The arms of a drone fold at a hinge whose two halves form a split, tapered barrel when the arm is straight. Design the hand-turned part that locks them.

Stations run outward from the fork's face, in mm:

- The barrel is 41 across at 0 and narrows by 3° a side until it ends near 42.
- A right-handed trapezoidal thread runs on over both halves from 3 to 21: crest diameter 43, crest width 2.2, pitch 6, 15° flanks.
- Beyond the barrel a 30 tube goes on; the part slides along it when undone.

The barrel's diameter scatters by 0.3 from arm to arm and wears in use, yet the lock must always come tight without play. In flight the joint sees 36 N m of bending. A wet, gloved hand gives about 3 N m. Yearly need: 12,000.

A cone that is pulled up by the thread closes the joint without play, whatever the barrel's exact size. The collar's bore has the barrel's own 3° taper.

Its mouth stands 6 mm clear of the fork when tight. That travel takes up 2 × 6 × tan 3° = 0.63 mm of diameter, twice the scatter, and leaves the rest for wear.

It is injection moulded in PA6-GF30, with the grip finished in the mould. Cone, relief and thread are then cut in one chucking, so that they share an axis. The cut thread runs out into a 9 mm relief. The groove is 43.4 mm across, 0.2 mm a side over the ridge, so the cone seats and not the thread's crest.

The collar is 50 mm long and covers the barrel's end. It measures 51 mm over 24 ribs for a wet hand. About 1.8 mm of wall remains over the relief between ribs. The outer end closes to 30.4 mm and guides the collar on the tube.

CAD program (build123d, mm):

```python
"""Lock collar. z runs outward from the fork's face."""

from math import radians, tan
from build123d import *

CORNERS = [(1, 1), (-1, 1), (-1, -1), (1, -1)]  # of a rectangle, anticlockwise
DRAFT = 1
BAND = 8
TUBE_D = 30
CRADLE_D = 41
CRADLE_TO = 50
LOCK_TAPER, COLLAR_GAP = 3, 6
LOCK_D, LOCK_PITCH, LOCK_TURNS, LOCK_START, LOCK_FLANK = 43, 6, 3, 3, 15  # trapezoidal, right-handed
LOCK_CREST, LOCK_PLAY, LOCK_RELIEF = 2.2, 0.2, (21.5, 30.5)
GROOVE_D, GROOVE_TIP = LOCK_D + 2 * LOCK_PLAY, LOCK_CREST + LOCK_PLAY
COLLAR_D = 51
COLLAR_L = 56
COLLAR_RIBS = 24
CUT = Mode.SUBTRACT


def four(x, y):
    return [(sx * x, sy * y) for sx, sy in CORNERS]


def both(half):
    """A whole outline from its right half."""
    return list(half) + [(-x, y) for x, y in reversed(half) if x]


def stack(levels, plane=Plane.XY):
    """A flat-sided loft through (height, outline)."""
    return Solid.make_loft([Wire.make_polygon([plane.from_local_coords((x, y, z)) for x, y in points]) for z, points in levels], ruled=True)


def oblong(w, l, x=0, y=0, corner=0):
    if corner:
        return [(x + a, y + b) for a, b in both([(w / 2 - corner, l / 2), (w / 2, l / 2 - corner), (w / 2, corner - l / 2), (w / 2 - corner, -l / 2)])]
    return [(x + a, y + b) for a, b in four(w / 2, l / 2)]


def peg(start, way, d, length, draft=0):
    """A round boss or hole from start along way, narrowing by draft."""
    plane = Plane(start, z_dir=way)
    return Solid.make_cone(d / 2, d / 2 - length * tan(radians(draft)), length, plane) if draft else Solid.make_cylinder(d / 2, length, plane)


def post(x, y, z0, z1, d, draft=DRAFT):
    return peg((x, y, z0), (0, 0, z1 - z0), d, abs(z1 - z0), draft)


def turned(points, axis=Axis.Z, arc=360):
    """A body of revolution from (radius, height); about X, from (station, radius)."""
    return Solid.revolve(Face(Wire.make_polygon([(a, 0, b) for a, b in points])), arc, axis)


def helix(section, pitch, turns, z=0):
    """A right-handed ridge about Z from its section in (radius, height), starting on +x."""
    middle = sum(r for r, _ in section) / len(section)
    path = Wire([Edge.make_helix(pitch, pitch * turns, middle)])
    return Pos(0, 0, z) * Solid.sweep(Face(Wire.make_polygon([(r, 0, h) for r, h in section])), path, is_frenet=True)


def tooth(root, crest, width, flank):
    """A thread's section from the radius root to the radius crest, where it has that width."""
    foot = width / 2 + abs(crest - root) * tan(radians(flank))
    return [(root, -foot), (crest, -width / 2), (crest, width / 2), (root, foot)]


def barrel_r(station):
    """The cone that both hinge halves and the collar's bore share. Its stations, like CRADLE_TO, count from the hinge pin, BAND inside the fork's face."""
    return CRADLE_D / 2 - (station - BAND) * tan(radians(LOCK_TAPER))


def collar_moulding(stock=0):
    """With stock on its cone, which is bored in one chucking with the thread."""
    r, mouth = COLLAR_D / 2 - 1.3, barrel_r(BAND + COLLAR_GAP)
    end = CRADLE_TO - BAND + COLLAR_GAP  # as far past the barrel's end as the mouth is from the fork
    bore = [(barrel_r(BAND + end) - stock, end), (barrel_r(BAND + COLLAR_GAP + 0.6 + stock) - stock, COLLAR_GAP + 0.6 + stock)]
    with BuildPart() as collar:
        add(turned([(mouth + 0.6, COLLAR_GAP), (r, COLLAR_GAP), (r - 0.5, 30), (r - 2.5, end - 1), (18.6, end + 3), (18.4, COLLAR_L - 1), (17.4, COLLAR_L),
                    (TUBE_D / 2 + 0.2, COLLAR_L), (TUBE_D / 2 + 0.35, end + 1.5), (barrel_r(BAND + end) - 1, end), *bore]))
        flute = stack([(COLLAR_GAP, oblong(2.8, 3.2, r - 0.1)), (30, oblong(2.6, 2.4, r - 0.6)), (end - 2, oblong(1.2, 1.6, r - 2.8))])
        with PolarLocations(0, COLLAR_RIBS):
            add(flute)
    return collar.part


groove = helix(tooth(barrel_r(CRADLE_TO), GROOVE_D / 2, GROOVE_TIP, LOCK_FLANK), LOCK_PITCH, 1, LOCK_START)
with BuildPart() as collar:
    add(collar_moulding())
    add(post(0, 0, *LOCK_RELIEF, GROOVE_D + 0.2, 0), mode=CUT)  # the thread is cut and needs a relief
    for n in range(-1, LOCK_TURNS + 1):
        add(Pos(0, 0, n * LOCK_PITCH) * groove, mode=CUT)

result = collar.part
```
